A crane's tiller must latch itself when it is pushed upright. This part is the strike for its sprung bolt.

The datum is the tiller's pivot. The bolt is 12 mm thick, points down from the tiller and ends 147 mm from the pivot; it can retract 15 mm. Latched, the tiller leans so that the bolt runs 12 degrees forward of vertical. As the tiller rises, the bolt's end swings forward from behind, and must be pushed in smoothly before it drops home.

The part is welded in at the bottom of a yoke, between two side plates 122 mm apart. A front plate has its inner face 55 mm ahead of the pivot. The yoke's lower edge is 145 mm below the pivot.

Someone may push the grip bar, 872 mm from the pivot, with 400 N. That comes to 2.5 kN at the bolt. Dirt from the floor must not jam it. 100 a year.

One flat plate can be both ramp and strike, because the bolt arrives at a slant. I cut it by laser from 10 mm S235, 140 x 122 mm, then tumble it. It is painted with the yoke, after welding.

Its upper face lies 135 mm below the pivot, and the bolt reaches 147 mm, so the face pushes the bolt in by up to 12 mm of its 15. The plate runs back far enough for the bolt to land roughly 25 mm ahead of the rear edge, never on the edge itself.

The hole's centre is 25 mm behind the front edge, where the leaning bolt crosses the plate's mid-thickness. A 12 mm bolt at 12 degrees needs 12.3 + 10 x tan 12° = 14.4 mm, so the hole is 15 mm. It goes right through, and dirt falls out.

Latched, the bolt reaches 147 x cos 12° - 135 = 8.8 mm into the hole. Because it leans in a straight hole, it bears only on the hole's upper rear edge. At the 235 MPa yield of S235, 2.5 kN needs 2,500 / 235 = 10.6 mm² there, so such a push dents the edge by up to 0.4 mm before it bears on that much and holds.

The part in CadQuery (millimetres):

```python
"""Yoke floor. The latch's strike: as the tiller rises, the bolt lands on its face at 26 degrees, rides up 12 mm and drops into the hole.

The origin is the middle of the front edge, on the underside: 55 mm ahead of the tiller's pivot and 145 mm below it. x runs forward, z up."""

import math
import cadquery as cq


def tan(degrees):
    return math.tan(math.radians(degrees))


TILLER_LEAN = 12
YOKE_X = (-70, 353)
YOKE_Z = (60, 240)
YOKE_GAP = 122
YOKE_T = 8
YOKE_FLOOR = (140, 10)
TILLER_PIVOT = (290, 205)
LATCH_D = 12

length, thick = YOKE_FLOOR
latch = TILLER_PIVOT[0] + (TILLER_PIVOT[1] - YOKE_Z[0] - thick / 2) * tan(TILLER_LEAN) - (YOKE_X[1] - YOKE_T)
floor = (
    cq.Workplane("XY")
    .rect(length, YOKE_GAP)
    .extrude(thick)
    .translate((-length / 2, 0, 0))
    .cut(cq.Workplane("XY").center(latch, 0).circle((LATCH_D + 3) / 2).extrude(thick))
)

result = floor
```
